When a crawler gets stuck, it is hauled out by its tether with 1,000 N. This part passes that pull from the tether to the hull, so that none reaches the electrical plug. Measure from the rear panel's outer face.

- Panel: 4.76 mm thick, with a laser-cut 22 mm hole and M5 threads 18 mm to each side of it. Inside, 60 mm behind the panel is free.
- Tether: 12 mm across, with aramid strands under its jacket that take the pull. Its 21 mm plug is already on, and goes through the panel first. Its other end is still bare, so parts can be slid on from there.
- A bought polyurethane boot on the tether limits its bending. The boot's root is 20.9 mm across, with a bead of 22.9 mm, 2 mm wide, that starts 0.5 mm from its end. It must be held at least 10 mm deep.

It lives in sewer water. 50 a year.

Aramid is slippery and cannot be clamped well, so its strands are spread in a cone and cast in with resin. The cone widens inward, from 12.5 to 18.5 mm over 26 mm, so a pull on the tether wedges the casting tighter. Without any friction, 1,000 N would press on the cone's wall with 1,000 / 0.115 / (π × 15.5 × 26) = 6.9 MPa. At its thin end, where the chamfer leaves 1.1 mm, that gives 6.9 × 9.25 / 1.1 = 58 MPa.

The body is turned from 304 for the sewer water. Its 21.7 mm barrel slips into the panel's hole from outside, after the plug. The 46 mm flange, 5 mm thick, carries two M5 screws, which see 500 / 14.2 = 35 MPa each.

In front, a 25 mm nose holds the boot in a 21 mm bore, 11 mm deep. A 23 mm groove takes its bead, so the boot is held by shape as well as by glue.

CAD program (FreeCAD, mm):

```python
"""Tether anchor. The rear panel's outer face is z = 0; a pull along +z wedges the cast cone tighter."""

import FreeCAD as App
import Part
from FreeCAD import Vector

EDGE = 0.5  # lead-in chamfer
CLEAR = {2: 2.4, 3: 3.4, 4: 4.5, 5: 5.5, 6: 6.6}
TETHER_HOLE = 22
ANCHOR_D, ANCHOR_T, ANCHOR_NOSE, ANCHOR_L, ANCHOR_SCREW_Y = 46, 5, (25, 9), 26, 18  # flange; nose; length inside the panel's face
ANCHOR_BORE, ANCHOR_CONE = 12.5, 18.5  # the tether's aramid is spread in the cone, and cast in
BOOT_D = 21
BOOT_SEAT = 11
BOOT_BEAD = (23, 2)


def section_of(points):
    """The half section of a round piece, from (diameter, z) points."""
    corners = [Vector(d / 2, 0, z) for d, z in points]
    return Part.Face(Part.makePolygon(corners + corners[:1]))


ANCHOR_PILOT, ANCHOR_END = TETHER_HOLE - 0.3, ANCHOR_T + ANCHOR_NOSE[1]  # in a laser-cut hole
ANCHOR_BACK = [(ANCHOR_PILOT - 2 * EDGE, -ANCHOR_L), (ANCHOR_PILOT, EDGE - ANCHOR_L), (ANCHOR_PILOT, 0), (ANCHOR_D, 0), (ANCHOR_D, ANCHOR_T - EDGE)]
ANCHOR_FRONT = [(ANCHOR_NOSE[0] - 2 * EDGE, ANCHOR_END), (ANCHOR_NOSE[0], ANCHOR_END - EDGE), (ANCHOR_NOSE[0], ANCHOR_T), (ANCHOR_D - 2 * EDGE, ANCHOR_T), ANCHOR_BACK[-1]]
ANCHOR_SOCKET, BOOT_ROOT = [(ANCHOR_CONE, -ANCHOR_L), (ANCHOR_BORE, 0)], ANCHOR_END - BOOT_SEAT
BEAD_AT = BOOT_ROOT + EDGE
ANCHOR_MOUTH = [(BOOT_D + 2, ANCHOR_END), (BOOT_D, ANCHOR_END - 1), (BOOT_D, BOOT_ROOT), (ANCHOR_BORE, BOOT_ROOT)]

section = section_of([*ANCHOR_BACK[:-1], *ANCHOR_FRONT[::-1], *ANCHOR_MOUTH, *ANCHOR_SOCKET[::-1]])
anchor = section.revolve(Vector(0, 0, 0), Vector(0, 0, 1), 360)
anchor = anchor.cut(Part.makeCylinder(BOOT_BEAD[0] / 2, BOOT_BEAD[1], Vector(0, 0, BEAD_AT)))
for x in (ANCHOR_SCREW_Y, -ANCHOR_SCREW_Y):
    anchor = anchor.cut(Part.makeCylinder(CLEAR[5] / 2, ANCHOR_T + 2, Vector(x, 0, -1)))

result = anchor
Part.show(result)
```
